A satellite receiver with a built-in compass must stand clear beside the canopy of a firefighting drone, and this part holds it up. Its lower end stands in a foot with an 8.2 mm bore, 15 mm deep; its upper end enters an 8.1 mm socket, 5 mm deep, in the receiver, whose floor lies 67 mm above the floor of the foot's bore. The receiver weighs 25 g and may carry a 16 g aerial that reaches 63 mm above that upper floor. Hard landings reach 6 g, outdoors and in spray, and the receiver's lead runs outside. We need 120 a year.

The two sockets set an outside diameter of 8 mm and a length of 67 mm, which leaves 0.05 to 0.1 mm all round for adhesive. What remains to choose is the wall and the metal. Ordinary steel would disturb the compass, so I use aluminium 6061-T6.

At 6 g the receiver and aerial bend the mast with about 0.16 N m at the top of the foot. An 8 mm tube with a 1.5 mm wall has a section modulus of 43 mm³, so it bears about 4 MPa. The wall is there for knocks in handling, not for flight.

It is sawn square from stock tube, deburred and anodised against the wet. It has no holes: both ends are bonded and the lead stays outside, so there is nothing to drill or to line up.

CAD program (CadQuery, mm):

```python
"""Mast."""

import cadquery as cq

MAST_D = 8
MAST_WALL = 1.5
MAST_FROM = 505
MAST_TO = 572

d = MAST_D
wall = MAST_WALL
start = 0
end = MAST_TO - MAST_FROM

result = (
    cq.Workplane("XY")
    .workplane(offset=start)
    .circle(d / 2)
    .circle(d / 2 - wall)
    .extrude(end - start)
)
```
